We need the lower of two hub plates for a six-rotor camera craft. Datum is the hub's centre. Three booms leave at 90, 210 and 330°. Each is held by two clamps, at 52 and 109 mm radius, with M3 threads on the boom's line and 8.5 mm to either side. Posts to the upper plate stand at 110 mm radius, at 30, 150 and 270°; posts for a circuit board stand at 34 mm on the same lines. Four camera-rail hangers sit below at x ±77.5, y ±42, each with M3 threads 7.5 mm to either side in x. Fingers must reach the wiring from below.

At full thrust each boom brings 20 N m, which the two plates, 46 mm apart, share as a 440 N pull in this one. Leg brackets begin 213 mm out. Dry outdoor use. 100 a year.

The plate is flat and pierced all over, so I rout and drill it from 2 mm phenolic laminate. No tool has to be paid for, and the sheet insulates the wiring above it.

If the 440 N ran only through a strip 40 mm wide, less three 3.2 mm holes, the stress would be 440 / (30.4 × 2) = 7 MPa. So 2 mm is enough.

The outline is a regular twelve-sided figure, 240 mm across flats, with a flat square to each boom. It leaves 8 mm of sheet outside the post holes at 110 mm. Corners are rounded to 4 mm.

All screw holes are 3.2 mm, for M3. Six 34 mm holes, in pairs between the booms, let fingers in and save about 15 g. Each pair leaves a 16 mm web on the line of the posts. Some further 3.2 mm holes are spare.

The model, in build123d:

```python
"""Bottom plate."""

from math import cos, radians, sin
from build123d import *

CLEAR = {2: 2.2, 2.5: 2.7, 3: 3.2}
HUB_FLATS = 240
SHEET = 2
ARM_ANGLES = (90, 210, 330)
BAY_ANGLES = (30, 150, 270)
HUB_POST_R, HAND_HOLE_D, HAND_HOLE_AT = 110, 34, (80, 25)
CLAMP_PLATE_Y = 8.5
HUB_CLAMP_R = (52, 109)  # inner and outer clamp
RAIL_SPAN = 155
HANGER_Y = 42
HANGER_SCREW_X = 7.5
PDB_POST_R = 34
SIDES = (1, -1)


def polar(r, angle, across=0):
    """The point r along a direction and `across` to its left."""
    a = radians(angle)
    return r * cos(a) - across * sin(a), r * sin(a) + across * cos(a)


def mirrored(half):
    """The points given, and their mirror images across the y axis."""
    return [*half, *[(-x, y) for x, y in reversed(half)]]


def arm_holes(radii, across):
    return [polar(r, a, s * across) for a in ARM_ANGLES for r in radii for s in SIDES]


HUB_POSTS = [polar(HUB_POST_R, a) for a in BAY_ANGLES]
CLAMP_SCREWS = arm_holes(HUB_CLAMP_R, CLAMP_PLATE_Y)
KEY_SCREWS = [polar(r, a) for a in ARM_ANGLES for r in HUB_CLAMP_R]
PDB_POSTS = [polar(PDB_POST_R, a) for a in BAY_ANGLES]
HANGERS = [(s * RAIL_SPAN / 2, t * HANGER_Y) for s in SIDES for t in SIDES]
HANGER_SCREWS = [(x + s * HANGER_SCREW_X, y) for x, y in HANGERS for s in SIDES]


def hub_plate_blank():
    """The twelve-sided plate with the holes that top and bottom share."""
    with BuildSketch() as s:
        RegularPolygon(HUB_FLATS / 2, 12, major_radius=False, rotation=15)
        fillet(s.vertices(), 4)
        with Locations(*CLAMP_SCREWS, *KEY_SCREWS, *HUB_POSTS, *[polar(HUB_POST_R, a, t * 10) for a in BAY_ANGLES for t in SIDES]):
            Circle(CLEAR[3] / 2, mode=Mode.SUBTRACT)
    return s.sketch


with BuildPart() as p:
    with BuildSketch():
        add(hub_plate_blank())
        with Locations(*[polar(HAND_HOLE_AT[0], a, s * HAND_HOLE_AT[1]) for a in BAY_ANGLES for s in SIDES]):
            Circle(HAND_HOLE_D / 2, mode=Mode.SUBTRACT)
        spare = [*[polar(HUB_POST_R, a, s * 40) for a in BAY_ANGLES for s in SIDES], *mirrored([(60, -60), (70, -69)])]
        with Locations(*PDB_POSTS, *HANGER_SCREWS, *spare):
            Circle(CLEAR[3] / 2, mode=Mode.SUBTRACT)
    extrude(amount=SHEET)

result = p.part
```
